This part carries a waterproof lifting magnet's flux into a steel plate; depths run from its working face. The resin-potted coil (bore 45.4 mm, outside 84 mm) lies at 7 to 29 mm. Its rear peg, 3 mm across, 2 mm long, sits at radius 33 mm, opposite an M10 x 1 cable gland at 23 mm with a 16 mm flat seat.

On the axis come a sprung 5.9 mm pin with a 1.2 mm O-ring on a 4.1 mm groove, its 7.2 mm collar stopping on a 118° cone at 5 mm; a plug with an 8.2 mm skirt seated at 8 mm and M10 thread from 15 to 21 mm; and the M10 mounting bolt, entering up to 18 mm from behind. From 695 ampere-turns it must pull 1,200 N through 0.2 mm of scale, yet keep under 57 N when off. Room: 110 mm diameter x 50 mm. No annealing; 2,000 a year.

A 45 mm pole has about 1,510 mm² left round the M10 thread, so 1,200 N needs about 1.03 T. The 11 mm base gives 1,555 mm² at the pole's root, and the 7 mm rim more. One piece of S235 avoids a joint gap. It is turned from both ends, the pocket and cable entry are milled, the poles ground and the surface nickel plated against water.

Unannealed steel holds on after switch-off, so the centre pole is ground 0.25 mm back. The estimate is then 26 to 41 N, still to be tested.

The 6 mm pin bore squeezes the O-ring by 21%, and a 60° mouth leads it in. The 8.5 mm tapping bore ends at 8 mm and leaves the plug's shoulder. At 40 mm high, 19 mm of thread stays free for the bolt.

The gland's spot face is 0.8 mm deep, enough to be flat over its full 16 mm on a 100 mm rim.

The model, in FreeCAD:

```python
"""Body."""

import FreeCAD as App
import Part
from FreeCAD import Vector
from math import radians, tan

BODY_D = 100
BODY_H = 40
RIM_CHAMFER = 0.8
POCKET_D = 86
POLE_D = 45
POLE_RECESS = 0.25  # +-0.02; the centre pole is ground back, so that an air gap breaks the residual flux even on a ground load
EDGE_BREAK = 0.3
POCKET_DEPTH = 29  # the base is as wide a flux path as the centre pole
POCKET_FILLET = 0.8
GUIDE_D = 6  # H8
GUIDE_L = 5
STOP_ANGLE = 118  # the collar stops on the drill's cone, which is also a funnel for the pin's seal
GUIDE_MOUTH_D = 6.5  # from here a steeper cone leads the seal into the guide
GUIDE_MOUTH_ANGLE = 60
CHAMBER_D = 7.4  # the pin's collar runs in it
SEAT_Z = 8  # the shoulder that the spring plug is tightened on
THREAD_D = 10  # ISO 261 M10 x 1.5, the mounting thread: 19 is free, and a bolt may enter 10 to 18
THREAD_PITCH = 1.5
THREAD_DEPTH = 28
THREAD_CHAMFER = 0.5
TAP_DRILL_D = THREAD_D - THREAD_PITCH
PEG_AT = (0, -33)  # the bobbin's peg turns its terminals to the cable entry
PEG_HOLE_D = 3.4
PEG_HOLE_DEPTH = 3
ENTRY_Z = 23  # radial tapped hole for the cable gland, clear of the pocket's floor
ENTRY_SEAT_D = 16  # spot face for the gland's O-ring
ENTRY_SEAT_Y = BODY_D / 2 - 0.8
ENTRY_SINK_D = 10.4
COLLAR_D = 7.2
GLAND_D = 10
GLAND_HEX_H = 3.5
GLAND_PLACE = Vector(0, ENTRY_SEAT_Y, ENTRY_Z)


def rim(part, d, z):
    """The round edge of diameter d at height z."""
    return [e for e in part.Edges if isinstance(e.Curve, Part.Circle) and abs(e.Curve.Radius - d / 2) < 1e-3 and abs(e.Curve.Center.z - z) < 1e-3]


def stop_z(d):
    """The height of the collar's stop cone at diameter d."""
    return GUIDE_L - (COLLAR_D - d) / 2 / tan(radians(STOP_ANGLE / 2))


def make_body():
    """Cup and centre pole in one piece."""
    body = Part.makeCylinder(BODY_D / 2, BODY_H)
    body = body.makeChamfer(RIM_CHAMFER, rim(body, BODY_D, 0) + rim(body, BODY_D, BODY_H))
    # coil pocket
    pocket = Part.makeCylinder(POCKET_D / 2, POCKET_DEPTH).cut(Part.makeCylinder(POLE_D / 2, POCKET_DEPTH))
    body = body.cut(pocket)
    body = body.makeFillet(POCKET_FILLET, rim(body, POCKET_D, POCKET_DEPTH) + rim(body, POLE_D, POCKET_DEPTH))
    # air gap at the centre pole
    body = body.cut(Part.makeCylinder(POLE_D / 2, POLE_RECESS))
    # pin guide, collar chamber, plug seat and mounting thread
    mouth_z = stop_z(GUIDE_MOUTH_D)
    guide_top = mouth_z - (GUIDE_MOUTH_D - GUIDE_D) / 2 / tan(radians(GUIDE_MOUTH_ANGLE / 2))
    profile = [
        (0, 0),
        (GUIDE_D / 2, 0),
        (GUIDE_D / 2, guide_top),
        (GUIDE_MOUTH_D / 2, mouth_z),
        (CHAMBER_D / 2, stop_z(CHAMBER_D)),
        (CHAMBER_D / 2, SEAT_Z),
        (TAP_DRILL_D / 2, SEAT_Z),
        (TAP_DRILL_D / 2, BODY_H - THREAD_DEPTH),
        (THREAD_D / 2, BODY_H - THREAD_DEPTH),
        (THREAD_D / 2, BODY_H),
        (0, BODY_H),
        (0, 0),
    ]
    bore = Part.Face(Part.makePolygon([Vector(r, 0, z) for r, z in profile]))
    body = body.cut(bore.revolve(Vector(0, 0, 0), Vector(0, 0, 1), 360))
    body = body.makeChamfer(THREAD_CHAMFER, rim(body, THREAD_D, BODY_H))
    body = body.makeChamfer(EDGE_BREAK, rim(body, POCKET_D, 0) + rim(body, POLE_D, POLE_RECESS) + rim(body, GUIDE_D, POLE_RECESS))
    # hole for the bobbin's peg
    body = body.cut(Part.makeCylinder(PEG_HOLE_D / 2, PEG_HOLE_DEPTH, Vector(*PEG_AT, POCKET_DEPTH)))
    # cable entry
    outward = Vector(0, 1, 0)
    inward = Vector(0, -1, 0)
    body = body.cut(Part.makeCylinder(ENTRY_SEAT_D / 2, GLAND_HEX_H, GLAND_PLACE, outward))
    body = body.cut(Part.makeCylinder(GLAND_D / 2, BODY_D - POCKET_D, GLAND_PLACE, inward))
    body = body.cut(Part.makeCone(ENTRY_SINK_D / 2, 0, ENTRY_SINK_D / 2, GLAND_PLACE, inward))
    return body


result = make_body()
Part.show(result)
```
